Inside a vacuum gripper, 43 suction cells open in the flat underside of an aluminium body. That underside is 280 mm long; its flat is 148 mm wide between rounded edges. A thin screen and a 1.5 mm plate are screwed against it. Your part lies between body and screen, and keeps air from creeping from an uncovered cell to its neighbours.

From the centre, the cells are 7 mm pockets in five rows 27 mm apart: nine at 30 mm pitch in the odd rows, eight shifted by 15 mm in the even ones. A loose 5 mm ball must move freely in 42 of them. Twelve M3 screws stand at x = ±23 and ±113, y = 0 and ±54.

The vacuum is up to 75 kPa. Other seals cover the body's ends and must not be fouled. The stack is opened for cleaning. 120 a year.

Twelve small screws and a 1.5 mm plate can't press hard, so the seal must be soft. I take closed-cell foam, 1 mm thick, squeezed to 0.7: closed cells keep air from passing through the sheet itself.

The holes match the pockets at 7 mm. The balls then have 1 mm of play all round and no edge to hang on. Between cells there are 23 mm of foam along a row. The narrowest land, between a pocket and a 3.4 mm screw hole, is 7 - 3.5 - 1.7 = 1.8 mm. It lies right beside the screw, where the squeeze is surest.

The outline is 278 x 148 mm with 3 mm corners. It covers the body's flat and ends 1 mm short at each end, clear of the end seals.

It is cut from sheet by laser, since 120 a year don't pay for a die with 55 holes. It isn't glued, so it lifts off for cleaning.

CAD program (CadQuery, mm):

```python
"""Valve gasket."""

import cadquery as cq

CLEAR = {3: 3.4, 4: 4.5, 5: 5.5, 6: 6.6, 8: 9, 12: 13.5, 16: 17.5, 20: 22}
CELL_PITCH, CELL_ROW = 30, 27
CELLS = [(CELL_PITCH * (k - 4 + row % 2 / 2), CELL_ROW * (row - 2)) for row in range(5) for k in range(9 - row % 2)]
BALL_POCKET = 7
VALVE_GASKET = 1
VALVE_GASKET_L = 278
RETAINER_SCREWS = [(k * (CELL_PITCH * nth - 7), CELL_ROW * row) for k in (-1, 1) for nth in (1, 4) for row in (-2, 0, 2)]  # each stands 7 mm from a pocket's centre
PAD_WIDE = 148
PAD_R = 3
length = VALVE_GASKET_L
thickness = VALVE_GASKET
hole = BALL_POCKET
places = CELLS
screws = RETAINER_SCREWS

result = (
    cq.Workplane("XY")
    .box(length, PAD_WIDE, thickness, centered=(True, True, False))
    .edges("|Z")
    .fillet(PAD_R)
    .faces(">Z")
    .workplane(origin=(0, 0, 0))
    .pushPoints(places)
    .hole(hole)
    .faces(">Z")
    .workplane(origin=(0, 0, 0))
    .pushPoints(screws)
    .hole(CLEAR[3])
)
```
